Design the neck that joins a pipette's swivelling head to its handle. It also guides the pushrod that drives the pistons, so its bores must stay true through repeated steam at 121 °C.

Heights are from its lower end. The head's two housing halves clamp it from front and back up to 15, in a 12 mm throat, and must be keyed against 80 N of axial push. A guide bush with a flange 9.66 mm across and 3 mm thick is pressed in from below and sits at 4.6. A spring of 7.6 mm outside diameter stands on it and reaches 45.1. Above it the pushrod carries an 8 mm washer and a circlip, which rise to 46.45 at most. The 3.94 mm ground pushrod needs its second bearing as high up as possible. The handle offers a 12.7 mm reamed pilot from 34.42 to 50.6, whose end face at 34.42 takes the upward push. An O-ring and nut press on the neck from below that face, and the nut's recess is 14.9 mm across. The O-ring, 12 x 1.2 mm, lies on the nut's lip at 31.5 and is to be squeezed to 0.92 mm. 20,000 a year.

Two bearings and a swivel must share one axis after steam, which points to PEI: it stays stiff far above 121 °C. It is moulded with a core from each end. Then the spigot, flange and upper bearing are finished in one chucking.

The spigot is 12.66 mm, giving 0.04 mm of play over 15.6 mm of pilot. A flange 14.7 mm across and 2 mm thick ends at 34.42 mm and takes the thrust. It has a flat on one side for the gate.

The roof, from 47 to 50 mm, is the pushrod's bearing at 3.97 mm. Below it the spring's room widens from 8.5 mm with draft, then meets the 9.6 mm seat for the bush.

Two slots, 2.3 mm high and 8.4 mm apart, cut into the sides just under the bush. Ribs of the housing lock into them. The slots' upper faces offer the ribs about 17 mm², so 80 N bears on them with under 5 MPa.

CAD program (CadQuery, mm):

```python
"""Neck adapter. Its spigot swivels in the handle's pilot, and its roof is the pushrod's upper bearing.

The solid stands on Z = 0, but the height constants count from the ends of the pipette's tips, 111 mm lower.
"""

from math import radians, tan
import cadquery as cq

DRAFT = 0.6
GATE_ROOM = 0.5  # added to the play where a gate's vestige passes another piece
guide_d = 3.97
guide_len = 3
bush_z = 115.6
bush_d = 9.6
adapter_z, adapter_d, adapter_top, adapter_bore = 111, 12, 161, 8.5
key_h, key_flats = 2.3, 8.4
key_z = bush_z - key_h
union_z = 141
union_lip = 1.5
swivel_d = 14.7
swivel_t = 2
ring_gland = 0.92
swivel_z = union_z + union_lip + ring_gland
pilot_d, pilot_play = 12.7, 0.04  # reamed 1/2 inch


def lean(height):
    """What the draft adds to a diameter over this height."""
    return 2 * height * tan(radians(DRAFT))


def revolved(*corners):
    """Revolves an outline of (diameter, height) corners about Z."""
    outline = cq.Workplane("XZ").polyline([(d / 2, z) for d, z in corners]).close()
    return outline.revolve(360, (0, 0), (0, 1))


def neck_bore():
    """The room for the guide bush and the pushrod spring."""
    bush, roof = bush_z - adapter_z, adapter_top - guide_len - adapter_z
    step = bush + guide_len
    return revolved((0, 0), (bush_d + 0.2, 0), (bush_d, bush), (bush_d, step), (adapter_bore + lean(roof - step), step), (adapter_bore, roof), (0, roof))


stock = 0.0

top, flange = adapter_top - adapter_z, swivel_z - adapter_z
spigot, seat = pilot_d - pilot_play + 2 * stock, flange + swivel_t + stock

keys = (
    cq.Workplane("XY", origin=(0, 0, key_z - adapter_z))
    .rarray(1, key_flats + 4, 1, 2)
    .box(2 * adapter_d, 4, key_h, centered=(True, True, False))
)
# flat on the flange for the gate
gate_flat = (
    cq.Workplane("YZ")
    .workplane(offset=swivel_d / 2 - GATE_ROOM)
    .rect(2 * swivel_d, 2 * top + 2)
    .extrude(swivel_d)
)

result = (
    revolved((0, 0), (adapter_d, 0), (adapter_d, flange), (swivel_d, flange), (swivel_d, seat), (spigot, seat), (spigot, top - 0.4), (spigot - 0.8, top), (0, top))
    .cut(neck_bore())
    .faces(">Z")
    .workplane(origin=(0, 0, top))
    .hole(guide_d - 2 * stock)
    .cut(keys)
    .cut(gate_flat)
)
```
